The grip of a charging connector ends in a round tail, split lengthwise into an upper and a lower half, and this part holds the halves together when someone pulls sideways on the cable with up to 200 N. Measured from a plane 0.2 clear of the shoulder where the 42 mm grip steps down, the tail is 37.6 across and 19 long, with a barb at top and bottom, 12 wide and 0.8 high, whose steep face stands at 7 and whose ramp runs out at 11.2. A rubber bend relief sits on the tail's end, with a flange 37.6 across that is 3.4 thick when free and must be pressed to 2.8, and a body 34.6 across behind it; the part is threaded over the 17 mm cable beforehand and pushed on by hand, 4,000 times a year, and lives outdoors.

A closed ring holds two halves together without screws, and PA6 is tough and elastic enough to snap over the barbs. It is injection moulded.

The barbs measure 39.2 over their tips, against a bore of about 37.9, so the ring must grow taller by some 1.3 as it passes. It does so mainly by drawing in at the sides, where the bore is wider by 0.5 a side at the mouth and 0.25 at the floor. A flared mouth starts it on the tail.

The bore is 21.8 deep: 19 for the tail and 2.8 for the flange, which is thereby squeezed by 0.6. A floor 2.2 thick, with a 34.6 hole, overlaps the flange by 1.5 all round except at the two catches.

The catches stand 7 from the mouth, at the ends of two channels, there 12.6 wide. The 0.2 left before the shoulder lets them pass the barbs' steep faces. The channels run out through the rear, so plain blades of the mould can form them without slides. Outside, the ring is 44 across, with a raised pad on top.

CAD program (CadQuery, mm):

```python
"""Tail collar."""

from math import radians, sqrt, tan
import cadquery as cq

PIN_DRAFT = 0.6
COLLAR_R = 22
COLLAR_L = 24
BOOT_R = 17.3
TAIL_L = 19
TAIL_R = 18.8
FLANGE_T = 2.8
BARB_X = 7
BARB_W = 12
BARB_H = 0.8
COLLAR_OVAL = 0.5  # room at the sides, for the collar to go oval as it passes the barbs
PAD_W, PAD_L, PAD_H = 24, 21, 1.8
SHUT_OFF = 3.5  # draft where a mould's steel shuts on steel


def barb_channels():  # open to the rear; their floors are the catches
    ring = (
        cq.Workplane("XY")
        .polyline([
            (BARB_X, BOOT_R),
            (BARB_X + COLLAR_L, BOOT_R - COLLAR_L * tan(radians(SHUT_OFF))),
            (BARB_X + COLLAR_L, TAIL_R + BARB_H + 0.5),
            (BARB_X, TAIL_R + BARB_H + 0.2),
        ])
        .close()
        .revolve(360, (0, 0, 0), (1, 0, 0))
    )
    return (
        cq.Workplane("YZ")
        .workplane(offset=BARB_X)
        .rect(BARB_W + 0.6, 2 * COLLAR_R)
        .extrude(COLLAR_L, taper=-SHUT_OFF)
        .intersect(ring)
    )


bore, floor = TAIL_R + 0.15, TAIL_L + FLANGE_T

# raised pad on top
pad_r = COLLAR_R + PAD_H
pad_z = sqrt(pad_r**2 - (PAD_W / 2) ** 2)
pad = (
    cq.Workplane("YZ")
    .moveTo(-PAD_W / 2, 0)
    .lineTo(PAD_W / 2, 0)
    .lineTo(PAD_W / 2, pad_z)
    .threePointArc((0, pad_r), (-PAD_W / 2, pad_z))
    .close()
    .extrude(PAD_L, taper=PIN_DRAFT)
)

body = (
    cq.Workplane("XY")
    .polyline([
        (0, 0), (floor, 0), (floor, BOOT_R), (COLLAR_L, BOOT_R + 0.1),
        (COLLAR_L, COLLAR_R - 0.9), (COLLAR_L - 0.5, COLLAR_R - 0.5), (0, COLLAR_R),
    ])
    .close()
    .revolve(360, (0, 0, 0), (1, 0, 0))
)

socket = (
    cq.Workplane("YZ")
    .ellipse(bore + 0.6 + COLLAR_OVAL, bore + 0.6)
    .workplane(offset=1.5)
    .ellipse(bore + COLLAR_OVAL, bore)
    .workplane(offset=floor - 1.5)
    .ellipse(TAIL_R + COLLAR_OVAL / 2, TAIL_R)
    .loft(ruled=True)
)

result = body.union(pad).cut(socket).cut(barb_channels())
```
